Sixty times a year we need the block that joins a drone's nose wheel fork to its sliding leg. Its datum is the leg's axis, with heights from the wheel axle. A steel rod with a 12.03 mm spigot, 12 mm long, is pressed in from above, and its shoulder rests at 71 mm. Two fork plates bolt to the block's sides, their inner faces 44 mm apart. The tyre's top is at 55 mm. Behind the leg, a link 7.94 mm thick swings on a 4 mm dowel pin that the block must grip, 23 mm behind the axis at 65 mm height; it keeps the wheel pointing where it is steered. A hard landing pushes 1,900 N upward on the axle, and the leg is raked 24°.

The rod's bore stands square to the screws and the pin, so I mill the block from 6061 plate. It is 12 mm thick, the full length of the spigot, which leaves 4 mm above the tyre.

The body is 44 mm wide, to meet both plates, and 24 mm fore and aft, which leaves 6 mm of metal around the 12 mm bore. Two M4 threads in each side, 13 mm apart and 11 mm deep, hold the plates and stop about 6 mm short of the bore. In a hard landing the worst screw carries about 773 × 65 / (4 × 6.5) + 434 = 2.4 kN in shear, more than clamping alone will hold, so this joint has to be tested.

At the back, two ears leave an 8.14 mm slot for the link. Their cross hole is reamed to 3.98 mm, to grip the pin while the link turns on it.

The part in FreeCAD (millimetres):

```python
"""Fork crown. The origin is on the leg's axis, 65 mm above the wheel axle; X points forward and Z up the leg."""

import math
import FreeCAD as App
import Part
from FreeCAD import Vector

RIGHT, LEFT = -1, 1
SIDES = (RIGHT, LEFT)
PIN_SEAT = 3.98  # reamed undersize, to grip a 4 mm dowel
HUB_W = 34
AXLE_COLLAR = 5
CROWN = (59, 71)
CROWN_BORE = 12
CROWN_EAR = 8
TAP_DEPTH = 11
LUG_X = -23
LUG_W = 7.94
FORK_HALF = HUB_W / 2 + AXLE_COLLAR
FORK_SCREW = 6.5


def outline(*corners):
    """A face in XY with straight sides; a corner is (x, y) or (x, y, radius)."""
    edges, ends = [], []
    for before, here, after in zip(corners[-1:] + corners[:-1], corners, corners[1:] + corners[:1]):
        at, radius = Vector(*here[:2], 0), here[2] if len(here) > 2 else 0
        a = (Vector(*before[:2], 0) - at).normalize()
        b = (Vector(*after[:2], 0) - at).normalize()
        half = a.getAngle(b) / 2
        setback = radius / math.tan(half)
        middle = at + (a + b).normalize() * (radius / math.sin(half) - radius)
        ends.append((at + a * setback, middle, at + b * setback))
    for (start, middle, end), following in zip(ends, ends[1:] + ends[:1]):
        if (end - start).Length > 1e-6:
            edges.append(Part.Arc(start, middle, end).toShape())
        if (following[0] - end).Length > 1e-6:
            edges.append(Part.LineSegment(end, following[0]).toShape())
    return Part.Face(Part.Wire(edges))


COLLAR_H = CROWN[1] - CROWN[0]


def cross_hole(z, d, x=0, reach=40):
    return Part.makeCylinder(d / 2, 2 * reach, Vector(x, -reach, z), Vector(0, 1, 0))


def crown_face():
    gap, ear = LUG_W / 2 + 0.1, CROWN_EAR
    edge = [(12, FORK_HALF, 1), (-12, FORK_HALF, 1), (-12, ear, 2.5), (LUG_X - 5, ear, 1), (LUG_X - 5, gap), (LUG_X + 8.5, gap, 2.5)]
    return outline(*edge, *((x, -y, *r) for x, y, *r in edge[::-1]))


crown = crown_face().extrude(Vector(0, 0, COLLAR_H))
crown.translate(Vector(0, 0, -COLLAR_H / 2))

crown_bore = Part.makeCylinder(CROWN_BORE / 2, COLLAR_H + 2, Vector(0, 0, -COLLAR_H / 2 - 1))
FORK_SCREWS = [
    Part.makeCylinder(4 / 2, TAP_DEPTH, Vector(way * FORK_SCREW, side * FORK_HALF, 0), Vector(0, -side, 0))
    for side in SIDES
    for way in (-1, 1)
]

result = crown.cut([crown_bore, cross_hole(0, PIN_SEAT, LUG_X), *FORK_SCREWS])
Part.show(result)
```
